- 24 a year, for the vertical feed of a turning turret.
- Datum: midline x 0, tops of the guide blocks y 0 (forward), lower end z 0; mm.
- Turret: foot 260 wide by 250 high, facing forward at y 279, from z 0. Eight M12 at x ±105, z 35, 95, 155 and 215; two 12 mm pins at x ±105, z 125. Turret axis at y 404.
- Guides: four size 35 roller blocks at x ±135, z 310 and 700; M10 on 62 (upright) x 82.
- Drive: ball nut housing with its foot at y 0; four M12 at x ±42, z 650.5 and 690.5; dowels between them, to be fitted from the front.
- Fittings: oil manifold on top, on two M6 at x ±50, y 24; M16 lifting eye on top at x 0, y 129; transit lock on two M12 in the side at x 200, y 23, z 400 and 450.
- A neighbouring slide limits the half width to 240.
- Loads: 5 kN sideways at the turret axis, 8 kN feed push.
- Wet chips.

The sideways cut settles the section: 5 kN at 404 mm turns the slide by 2 kN m about its length. Blocks 270 apart take that as 7.5 kN a pair.

Twist calls for a closed section, so a box 160 wide with 20 mm walls stands on a plate 400 wide. At the bottom a pad 35 thick spreads to the turret's full 260 x 250, giving the M12 threads solid iron. Two 20 mm shelves tie the pad's overhanging sides back to the plate. Above the turret the box tapers to save weight.

A window through the box's front reaches the nut housing's screws and dowels, so the slide can go on after its drive has been aligned.

It is cast in grey iron 300 from a foam pattern, which suits 24 a year and needs no core box. Side holes 80 across clear the sand. The turret's pad is milled parallel to the block pads.

The six side holes and the window are closed against wet chips: the cells' floors lie 60 to 100 below the side holes, so chips and coolant would gather inside. Once the nut housing is dowelled, a cover of 3 mm steel sheet, 160 wide by 135, goes over the window on a soft rubber gasket. It is held by four M6 at x ±70, z 615.5 and 725.5, square to the box's sloping front, so the cover's own holes lie 140 x 114.3 apart. The side holes get 80 mm expanding plugs of nitrile rubber, which seal in the holes as cast. The lifting eye's thread runs through the 30 mm top into the upper cell, so an M16 set screw in thread sealant closes it whenever the eye is out.

The part in CadQuery (millimetres):

```python
"""Turret slide, drawn where it stands in the machine: the brief's y 0 is y 746 here, and its z 0 is z 1200."""

import cadquery as cq

RIB = 20
CORNER = 15
BLOCK_PAD = 55
LUG_T = 13
LUG_H = 14
LUG_GAP = 2
SET_SCREWS = (-20, 20)
REAMER_UNDER = 0.01
DOWEL_HOLE = {10: 24, 16: 32}
PITCH = {6: 1, 8: 1.25, 10: 1.5, 12: 1.75, 16: 2, 20: 2.5, 24: 3, 30: 3.5}  # ISO 261 coarse
CLEAR = {6: 6.6, 8: 9, 10: 11, 12: 13.5, 16: 17.5, 24: 26}  # ISO 273 medium
HEAD = {6: 10, 8: 13, 10: 16, 12: 18, 16: 24, 24: 36}  # ISO 4762


class G35:
    """A flanged roller guide to DIN 645."""
    top = 48
    block = (124, 79, 100, 68, 13)  # length over the caps, steel length, flange width, body width, flange thickness
    pattern = (62, 82)  # along, across
    grip = 33  # iron under the heads of the block screws


class F40:
    """A ball screw with its DIN 69051 nut, and what is sized by it."""
    nut = (63, 69, 93, 14, 70)  # body diameter, body length, flange diameter, flange thickness, over the flats
    housing = (120, 106, 84)  # width, axis to foot, screws across


COVER_FACE = 16
BUFFER_L = 30
REACH = COVER_FACE + BUFFER_L
HOUSING_PITCH = 40
HOUSING_GRIP = 32
SKIN = 30
BEAM_WALL = 35
POCKET_R = 10
Z_TRAVEL, OVERTRAVEL = 400, 10  # working stroke, and the room from each end to its buffer
Z_STROKE = Z_TRAVEL + 2 * OVERTRAVEL
Z_RAIL_X, Z_SEAT, Z_SCREW = 135, 698, (640, 2385)
Z_BLOCKS = (1510, 1900)
SLIDE_HALF, SLIDE_T, SLIDE_Z, SLIDE_BOX, HEAD_TOP, PAD_RISE = 200, 40, (1200, 1970), 80, 1450, 6
TOOL_Y = 1150
CENTRE_HEIGHT = 125
BOX_Y, BOX_KNEE, BOX_TOP, BOX_RIB, BOX_HOLES, BOX_HOLE_D = TOOL_Y - CENTRE_HEIGHT, 1600, 920, 1720, [(880, 1325), (890, 1590), (850, 1830)], 80
TURRET_HALF, TURRET_HOLES = 130, [(x, z) for x in (-105, 105) for z in (1235, 1295, 1355, 1415)]
SLIDE_EYE = (0, 875)
Z_LOCK = 1600
LOCK_PITCH = 50
MANIFOLD_SCREWS = [(-50, 0), (50, 0)]
SLIDE_MANIFOLD_Y = 770
COVER_SCREWS = (70, 55)  # of the window's cover: across and up from the window's middle


def about(middle, half):
    return middle - half, middle + half


SLIDE_BACK = Z_SEAT + G35.top
SLIDE_FRONT = SLIDE_BACK + SLIDE_T
Z_NUT = REACH + F40.nut[3] + Z_STROKE
Z_NUT_SPAN = about(Z_SCREW[1] - Z_NUT - F40.nut[1] / 2, F40.nut[1] / 2)


def block(x, y, z):
    return cq.Workplane("XY", origin=(x[0], y[0], z[0])).box(x[1] - x[0], y[1] - y[0], z[1] - z[0], centered=False)


def prism(points, half):
    """A (y, z) section, extruded to both sides of the middle."""
    return cq.Workplane("YZ", origin=(-half, 0, 0)).polyline(points).close().extrude(2 * half)


def tapped(body, face, places, m, deep):
    return body.copyWorkplane(face).pushPoints(places).cboreHole(round(m - PITCH[m], 1), m, deep, deep + 3 * PITCH[m])


def sunk(body, face, places, m, depth, grip):
    """Clearance holes whose counterbores leave `grip` under the screws' heads."""
    return body.copyWorkplane(face).pushPoints(places).cboreHole(CLEAR[m], HEAD[m] + 2, depth - grip, depth)


(bottom, top), front, inside = SLIDE_Z, SLIDE_FRONT, SLIDE_BOX - RIB
section = [(front, bottom), (BOX_Y, bottom), (BOX_Y, BOX_KNEE), (BOX_TOP, top), (front, top)]

# A closed box on a plate, with the turret's pad
slide = (
    cq.Workplane("XZ", origin=(0, front, 0))
    .polyline([(-TURRET_HALF, bottom), (TURRET_HALF, bottom), (SLIDE_HALF, HEAD_TOP - RIB), (SLIDE_HALF, top), (-SLIDE_HALF, top), (-SLIDE_HALF, HEAD_TOP - RIB)])
    .close()
    .extrude(SLIDE_T - PAD_RISE)
    .edges("|Y")
    .fillet(POCKET_R)
)

# Raised pads; on the master rail, set screws in a lug press each block against a datum edge
pad_in = Z_RAIL_X - G35.block[2] / 2 - LUG_T
pad_out = Z_RAIL_X + G35.block[2] / 2 + LUG_GAP + LUG_T
for z in Z_BLOCKS:
    for x in ((-pad_out, -pad_in), (pad_in, pad_out)):
        slide = slide.union(block(x, (SLIDE_BACK, SLIDE_BACK + PAD_RISE), about(z, BLOCK_PAD)))
    for x in ((pad_in, pad_in + LUG_T), (pad_out - LUG_T, pad_out)):
        slide = slide.union(block(x, (SLIDE_BACK - LUG_H, SLIDE_BACK), about(z, BLOCK_PAD)))

slide = slide.union(block(about(0, F40.housing[0] / 2), (SLIDE_BACK, front), Z_NUT_SPAN))
slide = slide.union(prism(section, SLIDE_BOX))

for z, root in ((bottom, TURRET_HALF), (HEAD_TOP - RIB, SLIDE_HALF)):  # shelves stiffen the head sideways
    shelf = (
        cq.Workplane("XY", origin=(0, 0, z))
        .polyline([(root - POCKET_R, front), (TURRET_HALF, BOX_Y), (-TURRET_HALF, BOX_Y), (POCKET_R - root, front)])
        .close()
        .extrude(RIB)
    )
    slide = slide.union(shelf)

slide = slide.union(block(about(0, TURRET_HALF), (BOX_Y - BEAM_WALL, BOX_Y), (bottom, HEAD_TOP)))

# three cells
upper_cells = (
    prism([(y - RIB, z) for y, z in section], inside)
    .intersect(block(about(0, SLIDE_BOX), (front, BOX_Y), (HEAD_TOP, top - SKIN)))
    .cut(block(about(0, SLIDE_BOX), (front, BOX_Y), about(BOX_RIB, RIB / 2)))
)
head_cell = block(about(0, inside), (front, BOX_Y - BEAM_WALL), (bottom + RIB, HEAD_TOP - RIB)).edges("|X").fillet(CORNER)
slide = slide.cut(upper_cells).cut(head_cell)

side_holes = cq.Workplane("YZ", origin=(-SLIDE_BOX, 0, 0)).pushPoints(BOX_HOLES).circle(BOX_HOLE_D / 2).extrude(2 * SLIDE_BOX)
slide = slide.cut(side_holes)

# window for the nut housing's screws and dowels
nut_z = sum(Z_NUT_SPAN) / 2
slide = slide.cut(block(about(0, inside), (front, BOX_Y), about(nut_z, 2 * RIB)).edges("|Y").fillet(POCKET_R / 2))

# Faces to drill from; on the ZX planes the points are (z, x)
plate_face = cq.Workplane("ZX", origin=(0, front, 0))
turret_face = cq.Workplane("ZX", origin=(0, BOX_Y, 0))
top_face = cq.Workplane("XY", origin=(0, 0, top))
side_face = cq.Workplane("YZ", origin=(SLIDE_HALF, 0, 0))

block_holes = [
    (z + i * G35.pattern[0] / 2, s * Z_RAIL_X + j * G35.pattern[1] / 2)
    for s in (-1, 1) for z in Z_BLOCKS for i in (-1, 1) for j in (-1, 1)
]
slide = sunk(slide, plate_face, block_holes, 10, SLIDE_T, G35.grip)

set_screws = [(SLIDE_BACK - LUG_H / 2, z + dz) for z in Z_BLOCKS for dz in SET_SCREWS]
slide = tapped(slide, side_face, set_screws, 6, LUG_T + LUG_GAP)

# Screws and dowels for the nut housing; the dowel holes are piloted at 8, then drilled and reamed on into the housing once it is aligned
housing_holes = [(nut_z + j * HOUSING_PITCH / 2, i * F40.housing[2] / 2) for i in (-1, 1) for j in (-1, 1)]
housing_dowels = [(nut_z, i * F40.housing[2] / 2) for i in (-1, 1)]
slide = sunk(slide, plate_face, housing_holes, 12, SLIDE_T, HOUSING_GRIP)
slide = (
    slide.copyWorkplane(plate_face)
    .pushPoints(housing_dowels)
    .cboreHole(10 - REAMER_UNDER, CLEAR[12], SLIDE_T - HOUSING_GRIP, SLIDE_T + DOWEL_HOLE[10])
)

slide = tapped(slide, top_face, [(x, SLIDE_MANIFOLD_Y + y) for x, y in MANIFOLD_SCREWS], 6, 14)
slide = tapped(slide, top_face, [SLIDE_EYE], 16, SKIN + 4)
slide = tapped(slide, side_face, [(front - (SLIDE_T - PAD_RISE) / 2, z) for z in (Z_LOCK, Z_LOCK + LOCK_PITCH)], 12, 20)

# Threads for the window's cover, square to the box's sloping front
slope = (BOX_Y - BOX_TOP) / (top - BOX_KNEE)
for z in about(nut_z, COVER_SCREWS[1]):
    cover_face = cq.Workplane(cq.Plane((0, BOX_Y - slope * (z - BOX_KNEE), z), (1, 0, 0), (0, 1, slope)))
    slide = tapped(slide, cover_face, [(x, 0) for x in about(0, COVER_SCREWS[0])], 6, 12)

slide = tapped(slide, turret_face, [(z, x) for x, z in TURRET_HOLES], 12, 22)
slide = (
    slide.copyWorkplane(turret_face)
    .pushPoints([((bottom + HEAD_TOP) / 2, x) for x, _ in TURRET_HOLES[::4]])
    .hole(12, 22)  # for the turret's locating pins
)

result = slide
```
